This piece heads a vertical screw axis: it joins motor, screw bearings and the axis's channel-shaped body. Datum: the screw's shoulder on its axis; z runs down the screw, y to the front.

- Body: floor at y = -34, back at -42; 57 wide inside, 65 outside; its top end at z = -31. M4 screws come through the floor at x = ±21, z = -24 and -8.
- Two bearings, 26 outside, z = -16 to 0. A plate with M3 screws on 34 x 24 clamps them.
- Lock nut, 18 across, z = -27.5 to -20.5. Its socket, under 28 across, comes from the motor's end; its locking screw faces front at z = -24.
- Coupling, 22 across, z = -66 to -38, clamped from the front.
- Motor face at z = -78: spigot 30, two M4 diagonally on a 46 circle.
- Cover strip at y = 18: M3 at x = ±14, z = -24.

Thrust 1,070 N either way. 120 a year.

Motor and screw must share one axis, so both seats are bored in a single 6061 block.

The upper part is 65 wide and rests on the body's top end. The lower part is 56.6 wide and drops into the channel with 0.2 mm of play a side.

A window 44 x 34 runs right through, cut half from each side. It opens the coupling's clamp screws to a key and leaves side walls of 10.5 mm.

The bearing seat is 15.7 deep for a 16 mm pair. The pair stands 0.3 proud, so the plate clamps the bearings and not the housing.

Behind them a 28 mm bore makes way for the socket. It leaves a shoulder 3 mm thick, which upward thrust shears at 1,070 / (π x 26 x 3) = 4.4 MPa. The socket enters through the 30 mm spigot bore. A 5.5 mm hole from the front leads the key to the nut's locking screw.

The part in CadQuery (millimetres):

```python
"""Z housing. +z runs down the screw and +y to the front, so UP and DOWN, FRONT and BACK are the reverse of the machine's."""

import math
import cadquery as cq

STRIP = 1.9
FIXED = (10, 26, 8)  # bore, outside, width of each of the two bearings
LOCK = 18
MOTOR = (40, 119, 30, 46, 8, 25, 4)  # square, length, spigot, bolt circle, shaft, shaft length, screw
FLANGE = -78  # the motor's face
SEAT = 34  # from the axis down to the seat
RETAINER = (42, 34, 4, 3, 34, 24)  # width, height, thickness, screw, screw pitch x, y
LEAD_IN = 0.5
NIP = 0.3
Z_W = 65
Z_WALL = 4
Z_BASE = 8
Z_BACK = -SEAT - Z_BASE
Z_STEP, Z_FRONT, Z_CAP_FRONT, Z_WINDOW = -31, 18, 22, (44, -67, -33)
Z_INSIDE = Z_W - 2 * Z_WALL - 0.4
Z_NUT_ROOM, Z_KEY_HOLE = (28, -19), (5.5, -24)  # room for the socket round the lock nut, and the key's way to its locking screw
PITCH = {3: 0.5, 4: 0.7}
CORE = {3: 2.5, 4: 3.3}


def tap(body, face, points, m, length, grip):
    """The thread for a set of screws: blind, with its core drilled on."""
    depth = length - grip + 2
    return body.copyWorkplane(face).pushPoints(points).cboreHole(CORE[m], m, depth, depth + 3 * PITCH[m])


top = cq.Workplane("XY")
front = cq.Workplane("ZX", origin=(0, Z_FRONT, 0))
back = cq.Workplane("XZ", origin=(0, -SEAT, 0))
motor_face = cq.Workplane("YX", origin=(0, 0, FLANGE))

housing = (
    cq.Workplane("XY", origin=(0, (Z_BACK + Z_CAP_FRONT) / 2, FLANGE))
    .rect(Z_W, Z_CAP_FRONT - Z_BACK)
    .extrude(Z_STEP - FLANGE)
)
inside = (
    cq.Workplane("XY", origin=(0, (Z_FRONT - SEAT) / 2, Z_STEP))
    .rect(Z_INSIDE, Z_FRONT + SEAT)
    .extrude(-NIP - Z_STEP)
)
window = (
    cq.Workplane("XZ", origin=(0, Z_CAP_FRONT, (Z_WINDOW[1] + Z_WINDOW[2]) / 2))
    .rect(Z_WINDOW[0], Z_WINDOW[2] - Z_WINDOW[1])
    .extrude(Z_CAP_FRONT - Z_BACK)
    .edges("|Y")
    .fillet(5)
)
housing = housing.union(inside).cut(window)

# The seat of the bearing pair with its lead-in, the way past the lock nut and the room round it
bearing_r, lock_r, room_r = FIXED[1] / 2, (LOCK + 4) / 2, Z_NUT_ROOM[0] / 2
bearings = (
    cq.Workplane("XZ")
    .polyline([
        (0, -NIP),
        (bearing_r + LEAD_IN, -NIP),
        (bearing_r, -NIP - LEAD_IN),
        (bearing_r, -2 * FIXED[2]),
        (lock_r, -2 * FIXED[2]),
        (lock_r, Z_NUT_ROOM[1]),
        (room_r, Z_NUT_ROOM[1]),
        (room_r, Z_WINDOW[2]),
        (0, Z_WINDOW[2]),
    ])
    .close()
    .revolve(360, (0, 0), (0, 1))
)

# The motor's spigot, with its lead-in
spigot_r = (MOTOR[2] + 0.02) / 2
spigot = (
    cq.Workplane("XZ")
    .polyline([
        (0, FLANGE),
        (spigot_r + LEAD_IN, FLANGE),
        (spigot_r, FLANGE + LEAD_IN),
        (spigot_r, Z_WINDOW[1]),
        (0, Z_WINDOW[1]),
    ])
    .close()
    .revolve(360, (0, 0), (0, 1))
)
housing = housing.cut(bearings).cut(spigot)

# Retainer screws
x, y = RETAINER[4] / 2, RETAINER[5] / 2
housing = tap(housing, top, [(-x, -y), (-x, y), (x, -y), (x, y)], RETAINER[3], 12, RETAINER[2])

# Key hole
housing = housing.copyWorkplane(front).pushPoints([(Z_KEY_HOLE[1], 0)]).hole(Z_KEY_HOLE[0], Z_FRONT)

# Motor screws, through to the window
off = MOTOR[3] / math.sqrt(2) / 2
housing = (
    housing.copyWorkplane(motor_face)
    .pushPoints([(-off, -off), (off, off)])
    .hole(MOTOR[6], Z_WINDOW[1] - FLANGE + 2)
)

# Housing screws and cover screws
housing = tap(housing, back, [(x, z) for x in (-21, 21) for z in (-24, -8)], 4, 12, 3.5)
housing = tap(housing, front, [(-24, -14), (-24, 14)], 3, 6, STRIP)

result = housing
```
